We need the outer body of a toy quadcopter that looks like a fighter jet, 100,000 a year. Heights are from the floor, positions from the middle of the rotors, right and left as seen from ahead. Four 43 mm propellers turn at about 29 mm height, 42 mm ahead, behind, left and right of the middle, and a flat wall must never reach them.

The body sits on a hard frame: a tray 26 mm wide and 34 mm long that rises from 17 to 26 mm, with an arm up to 9 mm wide and 22.5 mm high running out to each rotor. At the roots of the left and right arms a flange up to 13.3 mm wide, from 17 to 18 mm high, runs to 22 mm from the middle. Four lugs 4.4 mm wide, from 17 to 18.8 mm high, stand out from the tray's sides: two 15.6 mm ahead that reach 18.2 mm right and left, and two 15.6 mm back that reach 20 mm. Each front lug carries a rib 1.3 mm thick that rises to 22.4 mm. A cover 26 by 37 mm presses on the body from above at 34.6 mm and is screwed to the frame by two posts of 4 mm, at 9.2 mm right, 10 mm back and the opposite corner. A power button in the middle of the cover, in a guide 11.8 mm across, reaches down through the body to a switch in the tray. A 30 mm aerial wire runs diagonally back and left from the tray. Stay within 200 mm span, 230 mm length and 65 mm height. It hits walls and falls a metre, and every gram costs flying time.

Low mass and repeated knocks call for bead foam, expanded polypropylene steamed in a closed mould. One piece carries nose, canopy, wings and fins, so nothing has to be glued.

The mould parts in one plane that droops 2° toward the nose. The body's widest line lies in that plane all round, and the walls lean away from it: 4° at the outer edge, 2° in the openings. The openings are 49 mm, which leaves 3 mm at the blade tips and 10.4 mm of foam between neighbours. The fins are 9.4 mm thick at the root and 5.4 mm at the top. Panel lines are 0.7 mm deep grooves.

The pocket for the tray ends at 25.5 mm, half a millimetre lower than the tray's rim, so the cover's screws squeeze the foam and hold it without play. It is 54 mm long and breaks into the front and rear openings, which lets those arms through. A narrow slot on the diagonal takes the aerial.

CAD program (build123d, mm):

```python
"""Body."""

import math
from functools import cache
from build123d import *

ROTOR_REACH = 42
STATIONS = {"front": (270, "CW", -20), "right": (0, "CCW", 47), "rear": (90, "CW", 56), "left": (180, "CCW", -30)}
DUCT_D = 49
SPAN, CHORD_Z, DROOP = 180, 23.7, 2
FOAM_DRAFT, EDGE_DRAFT, EDGE_R, RIM_R = 2, 4, 1.5, 0.8
PLANFORM = [(0, -87, 5), (32.5, -65, 4), (45.5, -36, 3), (SPAN / 2 + 0.5, -12.5, 3), (SPAN / 2 - 0.5, 17, 6), (39, 46.5, 1),  # x, y, corner radius
            (57.5, 51, 2.5), (56.5, 70.5, 3), (19, 73.5, 10)]
BUTT_LINES = (0, 10, 18, 28, 42, 66, 95)
DECK = {  # y: heights of the back and of the belly at the butt lines
    -90: ((25.5, 24.5, 23, 22.5, 22.5, 22.5, 22.5), (18.5, 18.5, 18.5, 18.5, 18.5, 18.5, 18.5)),
    -67: ((34.5, 33, 30, 26.5, 24, 23.5, 23.5), (17.5, 18, 18.5, 19, 19, 19, 19)),
    -45: ((35.5, 34.5, 32.5, 29.5, 27, 25, 24.5), (17.5, 17.5, 17.5, 18.5, 19.5, 20, 20)),
    -25: ((35.5, 35, 33.5, 31.5, 29.5, 27, 25), (17.5, 17.5, 17.5, 18, 19.5, 20.5, 20.5)),
    -5: ((36, 35.5, 34, 32, 30, 28, 25.5), (17.5, 17.5, 17.5, 18, 19.5, 21.5, 21.5)),
    15: ((36, 36, 34.5, 31.5, 30, 28.5, 27), (17.5, 17.5, 17.5, 18, 19.5, 21.5, 22)),
    35: ((35, 35, 34, 32, 30.5, 29, 28), (18, 18, 18, 19, 21.5, 23, 23)),
    55: ((32.5, 33, 33, 31.5, 30, 29, 28.5), (19.5, 19.5, 20, 21.5, 23.5, 23.5, 23.5)),
    78: ((30, 30, 30, 30, 29.5, 29, 29), (23, 23, 23.5, 24, 24, 24, 24))}
NOSE_TIP, NOSE_L = -132, 72
NOSE = [(12.2, 0.42), (11.4, 0.56), (6, 0.45)]  # half width, height and depth at the root, each with the power of its ogive
CHINE_W, CHINE_H = 0.5, 0.5
LEDGE, LEDGE_T = [(8, -82.3), (30, -67.4), (30, -64), (8, -78)], 1.6  # the chine runs on under each shoulder
RADOME_Y = -116  # the ring groove round the nose
CANOPY_AT, CANOPY_L, CANOPY_R, CANOPY_RAKE = (0, -86, 27), 60, 9.1, 10
NOZZLE_X, NOZZLE_END = 10.4, 76.5
NOZZLE = [(49, 10.2, 10.2, 4), (63, 10.2, 10.3, 5), (80, 8.5, 8.5, 5)]  # y, half width, height, depth
FIN_X, FIN_R = 31.2, 0.8
FIN = [(29, 25.5, 61, 9.4), (56, 39, 57, 5.4)]  # z, leading edge, trailing edge, thickness
FIN_RIB = (25.8, 31, 58, 33.6)  # inner face, front, rear, top
INTAKE = [(21.5, [(25, -63.5), (32.5, -63.5), (45, -35.5), (45, -29), (33, -29), (27, -45)]),  # z, outline
          (9.5, [(29, -54), (36, -54), (41.8, -41), (41.8, -38), (35, -38), (30, -47)])]
KEEL = [(23, [(35, 25.5), (45, 25.5), (44.5, 34.5), (28.5, 34.5)]),  # a block behind each wing's opening
        (9.5, [(36, 26.5), (44, 26.5), (43.5, 32), (31.5, 32)])]
BLOCK_R, LINE_W, LINE_DEPTH = 1, 1, 0.7
PANEL_LINES = [[(12, -61), (14, -66.3), (12.5, -67.3), (14.5, -74.3), (22.5, -70.5), (21.3, -67.3), (17.3, -69), (16.2, -64.5), (22.8, -60.5), (21.5, -51)],  # on the shoulder
               [(43.5, -22.5), (27.8, -37.5), (29.3, -43.7), (63, -24.6), (61.5, -14)]]  # behind the leading edge
FOAM_SQUEEZE = 0.5  # the cover's screws draw the tray's rim this far into the foam
WALL = 1
DRAFT = 1
PLAY = 0.2
FRAME_Z = 17
TRAY_W = 26
TRAY_TOP = 26
ARM_TOP = 22.5
ARM_ROOT = (8, 4.8)
ARM_TIP = (39.5, 2.6)
GUSSET_HALF, GUSSET_END = 7, 22  # a flange at the root of each wing arm
BOSS_D = 3.8
POST_X, POST_Y = 9.2, 10
COVER_POSTS = [(POST_X, POST_Y), (-POST_X, -POST_Y)]
LUGS, LUG_W, LUG_T = [(16, -15.6), (17.8, 15.6)], 4.4, 1.8  # the frame's front and rear lug on one side: x, y; then their width and thickness
KEY_T, KEY_TOP = 1.3, 22.4  # a rib on each front lug lets the body on nose first only
ANTENNA_END, ANTENNA_SLOT = 30, 2  # the wire lies on the diagonal between two openings, in a slot of the foam
COVER_Z = 34.6
PANEL_L = 27.4
RAIL_X = 8.9
RAIL_W = 1.6
RAIL_END = 18.4
TAB_X = 11.6
TAB_W = 2.2
TAB_L = 23
BUTTON_D = 9.2


def slope(angle):
    return math.tan(math.radians(angle))


def chord_z(y):
    return CHORD_Z + y * slope(DROOP)


CHORD = Plane.XY.rotated((DROOP, 0, 0)).moved(Pos(0, 0, CHORD_Z))


def at_station(name, radius=0, z=0):
    """A place on a rotor's arm: +x runs out along it."""
    return Rot(0, 0, STATIONS[name][0]) * Pos(radius, 0, z)


def outline(corners):
    """A face through corners (x, y), each rounded by its third number if it has one."""
    with BuildSketch() as sketch:
        Polygon(*[c[:2] for c in corners], align=None)
        for x, y, radius in (c for c in corners if len(c) > 2):
            fillet(sketch.vertices().sort_by_distance((x, y, 0))[0], radius)
    face = sketch.face()
    return face if face.normal_at().Z > 0 else -face


def both_sides(half):
    return half + [(-x, *rest) for x, *rest in half[::-1] if x]


def and_mirrored(shape):
    return [shape, shape.mirror(Plane.YZ)]


def oblong(x0, x1, y0, y1, radius=0):
    return outline([(x, y, radius) if radius else (x, y) for x, y in ((x0, y0), (x1, y0), (x1, y1), (x0, y1))])


def centred(width, length, radius=0):
    return oblong(-width / 2, width / 2, -length / 2, length / 2, radius)


def drafted(face, z0, z1, draft=DRAFT):
    """The face at z0, drawn up or down to z1 and narrowing on its way."""
    solid = Solid.extrude_taper(face, (0, 0, abs(z1 - z0)), draft) if draft else Solid.extrude(face, (0, 0, abs(z1 - z0)))
    return Pos(0, 0, z0) * (solid if z1 > z0 else solid.mirror(Plane.XY))


def peg(x, y, d, z0, z1, draft=DRAFT):
    """A round of diameter d at z0 that narrows toward z1."""
    base, high = Plane((x, y, z0), z_dir=(0, 0, z1 - z0)), abs(z1 - z0)
    return Solid.make_cone(d / 2, d / 2 - high * slope(draft), high, base) if draft else Solid.make_cylinder(d / 2, high, base)


@cache
def deck():
    """Back and belly of fuselage, wings and tailplanes, lofted through the table of heights."""
    xs = [-x for x in BUTT_LINES[:0:-1]] + list(BUTT_LINES)
    sections = []
    for y, rows in DECK.items():
        back, belly = (Edge.make_spline([Vector(x, y, z) for x, z in zip(xs, row[:0:-1] + row)], parameters=xs) for row in rows)
        sections.append(Wire([back, Edge.make_line(back @ 1, belly @ 1), belly, Edge.make_line(belly @ 0, back @ 0)]))
    return Solid.make_loft(sections)


def pod_section(y, half, high, deep, full=0.8, lean=0.1, chine=0):
    """Two arches that meet in the chord plane; with a chine the lower one is wider by a ledge."""
    def arch(w, h, z):
        side = [(w, z), (w - lean * abs(h), z + 0.8 * h), (w * full, z + 1.2 * h)]
        return Edge.make_bezier(*[(x, y, v) for x, v in both_sides(side)])

    step = min(CHINE_H, high / 4) if chine else 0
    upper, lower = arch(half, high - step, chord_z(y) + step), arch(half + chine, -deep, chord_z(y))
    ledges = [Edge.make_line(lower @ end, upper @ end) for end in (0, 1)] if chine else []
    return Wire([upper, lower, *ledges])


def nose_section(y, grow=0):
    fill = 1 - (1 - (y - NOSE_TIP) / NOSE_L) ** 2
    return pod_section(y, *(size * fill ** power + grow for size, power in NOSE), full=1, chine=CHINE_W)


def nose():
    with BuildPart() as groove:
        with Locations((0, RADOME_Y, chord_z(RADOME_Y))):
            Box(30, LINE_W + 0.6, 30)
        add(Solid.make_loft([nose_section(RADOME_Y + dy, grow) for dy, grow in ((-LINE_W, 0.8), (0, -LINE_DEPTH), (LINE_W, 0.8))], ruled=True), mode=Mode.SUBTRACT)
    return Solid.make_loft([nose_section(NOSE_TIP + NOSE_L * (k / 24) ** 2) for k in range(2, 25)]) - groove.part


def canopy():
    with BuildPart() as part:
        with BuildSketch():
            Ellipse(CANOPY_R, CANOPY_L / 2)
            split(bisect_by=Plane.YZ)
        revolve(axis=Axis.Y)
    return Pos(*CANOPY_AT) * Rot(CANOPY_RAKE, 0, 0) * Rot(0, 90, 0) * part.part


def nozzle():
    with BuildPart() as part:
        add(Solid.make_loft([pod_section(*row, full=0.15, lean=0.35) for row in NOZZLE]))
        for way in (1, -1):
            split(bisect_by=Plane((0, NOZZLE_END, chord_z(NOZZLE_END)), z_dir=(0, -1, way * slope(EDGE_DRAFT))))
    return Pos(NOZZLE_X, 0, 0) * part.part


def fin():
    inner, front, rear, top = FIN_RIB
    with BuildPart() as part:
        loft([Pos(FIN_X, 0, z) * oblong(-t / 2, t / 2, y0, y1) for z, y0, y1, t in FIN], ruled=True)
        fillet(part.edges().filter_by(lambda e: e.center().Z > FIN[0][0] + 1), FIN_R)
        add(drafted(oblong(inner, FIN_X, front, rear, 1), FIN[0][0], top, EDGE_DRAFT))
    return part.part


def belly_block(rows):
    """An intake or a keel."""
    with BuildPart() as part:
        loft([Pos(0, 0, z) * outline(corners) for z, corners in rows], ruled=True)
        fillet(part.edges().filter_by(lambda e: e.center().Z < rows[0][0] - 1), BLOCK_R)
    return part.part


def ledge():
    return CHORD * drafted(outline(LEDGE), CHINE_H / 2, CHINE_H / 2 - LEDGE_T, EDGE_DRAFT)


def duct(name, grow=0):
    """A rotor's opening, narrowest in the chord plane."""
    x, y, _ = at_station(name, ROTOR_REACH).position
    rings = [Wire.make_circle(DUCT_D / 2 + grow + abs(dz) * slope(FOAM_DRAFT), Plane((x, y, chord_z(y) + dz), x_dir=(x, y, y * slope(DROOP)), z_dir=CHORD.z_dir)) for dz in (-15, 0, 20)]
    return Solid.make_loft(rings, ruled=True)


def panel_lines():
    """Grooves of even depth in the back."""
    with BuildSketch() as lines:
        for points in PANEL_LINES:
            with BuildLine():
                Polyline(*points)
                offset(amount=LINE_W / 2, side=Side.BOTH)
            make_face()
        mirror(about=Plane.YZ)
    under = Pos(0, 0, -LINE_DEPTH) * deck()
    return [drafted(face if face.normal_at().Z > 0 else -face, CHORD_Z, CHORD_Z + 20, 0) - under for face in lines.faces()]


def on_rim(edge):
    """Where a rotor's opening meets the back."""
    axes = [at_station(name, ROTOR_REACH).position for name in STATIONS]
    on_wall = lambda p: min(math.hypot(p.X - a.X, p.Y - a.Y) for a in axes) < DUCT_D / 2 + RIM_R
    return all(on_wall(p) and p.Z > chord_z(p.Y) + 0.1 for p in (edge @ 0, edge @ 0.5, edge @ 1))


@cache
def skin():
    with BuildPart() as part:
        extrude(CHORD * outline(both_sides(PLANFORM)), amount=20, taper=EDGE_DRAFT, both=True)
        add(deck(), mode=Mode.INTERSECT)
        fillet([edge for face in part.faces().sort_by(SortBy.AREA)[-2:] for edge in face.edges()], EDGE_R)
        add(and_mirrored(nozzle()))
        add([duct(name) for name in STATIONS], mode=Mode.SUBTRACT)
        fillet(part.edges().filter_by(on_rim), RIM_R)
        add(panel_lines(), mode=Mode.SUBTRACT)
        add(nose() + canopy() - duct("front", RIM_R + 0.5))
        for feature in (fin(), belly_block(INTAKE), belly_block(KEEL), ledge()):
            add(and_mirrored(feature))
    return part.part


def tray_pocket():
    """Room for the tray"""
    return drafted(centred(TRAY_W + 4 * PLAY, 54), FRAME_Z - 3, TRAY_TOP - FOAM_SQUEEZE, FOAM_DRAFT)


def antenna_slot():
    """From the tray's corner toward the left fin"""
    slot = oblong(TRAY_W / 2, math.sqrt(2) * ANTENNA_END + 1, -ANTENNA_SLOT / 2 - 0.15, ANTENNA_SLOT / 2 + 0.15, 0.8)
    return Rot(0, 0, 135) * drafted(slot, FRAME_Z - 1, TRAY_TOP - FOAM_SQUEEZE + PLAY, FOAM_DRAFT)


def belly_pockets():
    """Room for the wing arms, the lugs and the keys"""
    floor, (key_x, key_y) = FRAME_Z - 3, LUGS[0]
    return [drafted(centred(44, 2 * (ARM_ROOT[1] + PLAY)), floor, ARM_TOP, FOAM_DRAFT), drafted(gusset_plan(2 * PLAY), floor, FRAME_Z + WALL + PLAY, FOAM_DRAFT),
            *[drafted(Pos(0, y, 0) * centred(2 * x + LUG_W + 0.8, LUG_W + 0.8, LUG_W / 2), floor, FRAME_Z + LUG_T, FOAM_DRAFT) for x, y in LUGS],
            drafted(Pos(0, key_y, 0) * centred(2 * key_x + 3, KEY_T + 0.9), floor, KEY_TOP + PLAY, FOAM_DRAFT)]


def spine_holes():
    """A way for the button, and the holes that guide the cover's posts to their screws"""
    return [peg(0, 0, BUTTON_D + 3.8, COVER_Z + 1, TRAY_TOP - 1, FOAM_DRAFT), *[peg(x, y, BOSS_D + 0.7, COVER_Z + 1, TRAY_TOP - 1, FOAM_DRAFT) for x, y in COVER_POSTS]]


@cache
def make_body():
    with BuildPart() as part:
        add(skin())
        add([tray_pocket(), antenna_slot(), *belly_pockets()], mode=Mode.SUBTRACT)
        add(drafted(cover_plan(PLAY + 0.1, 4), COVER_Z + 4, COVER_Z, FOAM_DRAFT), mode=Mode.SUBTRACT)
        add(spine_holes(), mode=Mode.SUBTRACT)
    return part.part


def arm_half(r):
    """Half an arm's width at that radius."""
    (root, wide), (tip, narrow) = ARM_ROOT, ARM_TIP
    return wide + (narrow - wide) * (r - root) / (tip - root)


def gusset_plan(grow=0):
    side = [(TRAY_W / 2 - WALL, GUSSET_HALF + grow), (GUSSET_END, arm_half(GUSSET_END) - 0.2 + grow)]
    return outline(both_sides([(x, -y) for x, y in side] + side[::-1]))


def cover_plan(grow=0, run_on=0):
    """An H: the panel, a rail along each side of it, and a wing for each tab."""
    inner, outer, wing = RAIL_X - RAIL_W / 2 - 0.1 - grow, RAIL_X + RAIL_W / 2 + 0.1 + grow, TAB_X + TAB_W / 2 + 0.3 + grow
    end = [(0, PANEL_L / 2 + 0.2 + grow), (inner, PANEL_L / 2 + 0.2 + grow), (inner, RAIL_END + run_on), (outer, RAIL_END + run_on),
           (outer, TAB_L / 2 + 1 + grow), (wing, TAB_L / 2 + 1 + grow, 1)]
    return outline(both_sides([(x, -y, *r) for x, y, *r in end[1:]] + end[:0:-1]))


result = make_body()
```
